Neighbouring frame modules of a bench instrument stand side by side, and this part holds them at a fixed distance. It sits between two parallel aluminium rails, 30 mm high, whose facing sides are 21 mm apart; an 8.2 mm wide slot runs along the middle of each side. On the slot's centreline an M6 x 30 cap screw comes through each rail and reaches 9 mm into the gap, and both screws must pull the rails tight against the part. The air is that of a dry laboratory, and 200 are needed a year.

The rails need a fixed gap and something for both screws to pull on, so one round piece does both jobs. It is 21 mm long and tapped M6 right through.

Each screw gets 9 mm of thread, one and a half diameters, which is ample in 6061-T6. The two ends use 18 of the 21 mm, so the screws cannot meet before the rails are tight.

The diameter is 20 mm because the part must bridge the 8.2 mm slot. After the 0.5 mm edge chamfer, 5.4 mm of face remains on each side of the slot, and the part stays inside the rail's 30 mm height. It is turned from bar, with the two end faces setting the module spacing. A through thread also leaves no right or wrong end at assembly.

The part in FreeCAD (millimetres):

```python
"""Rail spacer."""

import FreeCAD as App
import Part
from FreeCAD import Vector

PITCH = 235
LEAD_IN = 0.5
PROFILE = 30
RAIL_X = 92
SPACER_D = 20
SPACER_L = PITCH - 2 * RAIL_X - PROFILE

spacer = Part.makeCylinder(SPACER_D / 2, SPACER_L)
rims = [e for e in spacer.Edges if isinstance(e.Curve, Part.Circle)]
spacer = spacer.makeChamfer(LEAD_IN, rims)
spacer = spacer.cut(Part.makeCylinder(6 / 2, SPACER_L + 2, Vector(0, 0, -1)))

result = spacer
Part.show(result)
```
